When a robot's elbow reaches 152.5° either way, a round bolt head of 16 mm, 128 mm from the joint's axis, meets a metal face milled in an aluminium casting; head and casting overlap by 6 mm in height, and at least half of that must stay metal. We want a soft piece at each face that the head touches a quarter of a degree sooner and squeezes by 0.5 mm, so that a light touch doesn't knock. It sits in a pocket milled with a 9 mm cutter, for which 20 mm inward and 40 mm along the edge are free, and 3,000 a year are needed for use indoors.

The metal face ends the travel, so this piece only has to soften the last half millimetre and spring back. Polyurethane of 95 Shore A does that and stands up to a steel head. Slices cut from a ready strip need no mould.

Each slice is 3 mm high, the half of the overlap that may be soft. It is 12 mm deep behind its face, so 0.5 mm of squeeze is 4% strain; a pad 3 mm deep would see 17%. The length of 34 mm is about twice the head's width, so the head lands well away from the ends, and it gives the glue enough surface.

The two rear corners are bevelled by 4.5 mm, because the cutter leaves a radius of that size in the pocket. The front stays flat and square.

The part in build123d (millimetres):

```python
"""Elbow pad."""

from build123d import *

PAD_L = 34
PAD_T = 12
PAD_BEVEL = 4.5
ELBOW_PAD_H = 3


def outline(corners, plane=Plane.XY):
    """A sketch through corners (u, v) or (u, v, radius)."""
    area = sum(a[0] * b[1] - a[1] * b[0] for a, b in zip(corners, [*corners[1:], corners[0]]))
    with BuildSketch(plane) as sketch:
        Polygon(*[c[:2] for c in (corners if area > 0 else corners[::-1])], align=None)
        for u, v, *radius in corners:
            if any(radius):
                fillet(sketch.vertices().sort_by_distance((u, v, 0))[0], radius[0])
    return sketch.sketch


def both_sides(half):
    """Corners of a whole outline from those on one side of the u axis."""
    return [*half, *[(u, -v, *radius) for u, v, *radius in reversed(half) if v]]


def pad_corners(thick, bevel):
    return [(x, y) for y, x in both_sides([(0, PAD_L / 2), (bevel - thick, PAD_L / 2), (-thick, PAD_L / 2 - bevel)])]


thick = PAD_T
bevel = PAD_BEVEL
high = ELBOW_PAD_H

with BuildPart() as pad:
    extrude(outline(pad_corners(thick, bevel)), high)

result = pad.part
```
